Inside a hollow conveyor rail, a drive chain comes up from below about 140 mm behind the place where this part goes. It must stop a hand or a loose cable from reaching the chain along the rail. 100 a year.

Datum: the middle of the base tube's top face, looking along the rail. The tube is 40 mm wide and is the only thing to fix to. Outward, the removable cover's inside is 20.5 mm away, and its top is 118.5 mm up. Inward, a side plate stands at 90 mm. Its lower flange begins at 58 mm and is 3 mm thick; the underside of its upper flange is 115.5 mm up. These neighbours are welded or folded and may stray a millimetre or two.

The part goes in from outside, before the cover. Only a brushing hand or cable loads it.

The load is next to nothing, so the gaps decide the shape. It is an angle in 1.5 mm DC01, laser cut, folded once and powder coated: a foot on the base tube and an upright wall across the rail.

The wall is 112 mm high and runs from 16 mm outward to 86 mm inward. That leaves about 4 mm at each side and under the upper flange, and 6.5 mm under the cover. Neighbours can stray without touching, and a hand can't pass.

Over the side plate's lower flange the wall starts 8 mm up, 5 mm clear of the flange. The foot stops at 54 mm, short of it.

The foot reaches 46 mm forward, away from the chain. Two 5.5 mm holes there, 22 mm apart along the tube, take tapping screws and keep the baffle from turning.

The model, in build123d:

```python
"""Chain baffle. Shuts the left rail in front of the chain. Origin: its heel, on the base rail's middle."""

from build123d import *

WIDTH = 1040
HALF = WIDTH / 2
SKIN = 1.5
PLATE = 3
CLEAR = {3: 3.4, 4: 4.5, 5: 5.5, 6: 6.6, 8: 9, 10: 11}  # ISO 273 clearance holes
RIVET_HEAD = 0.5
RAIL_IN, RAIL_TOP = 405, 255
BASE_TUBE, BASE_Z = 40, 95  # welded frame
BASE_TOP = BASE_Z + BASE_TUBE
BASE_IN = HALF - SKIN - RIVET_HEAD - BASE_TUBE
BASE_X = BASE_IN + BASE_TUBE / 2
WEB_OUT = RAIL_IN + PLATE
FLANGE_OUT = 440
BAFFLE_SCREW_Y = (-36, -14)


def at_x(x):
    """The plane on which a sketch reads (y, z); it extrudes toward +x."""
    return Plane.YZ.offset(x)


def circles(plane, spots, d):
    with BuildSketch(plane, mode=Mode.PRIVATE) as sketch:
        with Locations(*spots):
            Circle(d / 2)
    return sketch.sketch


def bent(plane, path, t):
    """Section of a folded sheet: it lies t to the left of path, or to the right if t is negative."""
    near = [Vector(p) for p in path]
    ways = [(b - a).normalized() for a, b in zip(near, near[1:])]
    ways = [ways[0], *ways, ways[-1]]
    far = [p + Vector(-u.Y - v.Y, u.X + v.X) * (t / (1 + u.dot(v))) for p, u, v in zip(near, ways, ways[1:])]
    with BuildSketch(plane, mode=Mode.PRIVATE) as sketch:
        Polygon(*[(p.X, p.Y) for p in near + far[::-1]], align=None)
        for i in range(1, len(near) - 1):
            inside, outside = (far[i], near[i]) if ways[i].cross(ways[i + 1]).Z * t > 0 else (near[i], far[i])
            fillet(sketch.vertices().sort_by_distance(outside)[0], 2 * abs(t))
            fillet(sketch.vertices().sort_by_distance(inside)[0], abs(t))
    return sketch.sketch


def holes(plane, spots, d, reach):
    """Holes that cut reach to each side of the plane."""
    extrude(circles(plane, spots, d), amount=reach, both=True, mode=Mode.SUBTRACT)


def block(x, y, z, mode=Mode.ADD):
    """A box between the pairs of limits x, y and z."""
    with Locations([(sum(x) / 2, sum(y) / 2, sum(z) / 2)]):
        Box(abs(x[1] - x[0]), abs(y[1] - y[0]), abs(z[1] - z[0]), mode=mode)


gap, height = 4, RAIL_TOP - BASE_TOP - 8
outer, foot, inner = gap - BASE_TUBE / 2, BASE_X - FLANGE_OUT - gap, BASE_X - WEB_OUT - gap
with BuildPart() as baffle:
    extrude(bent(at_x(outer), [(BAFFLE_SCREW_Y[0] - 10, 0), (0, 0), (0, height)], SKIN), amount=foot - outer)
    block((foot, inner), (-SKIN, 0), (2 * gap, height))
    holes(Plane.XY, [(0, y) for y in BAFFLE_SCREW_Y], CLEAR[5], SKIN)

result = baffle.part
```
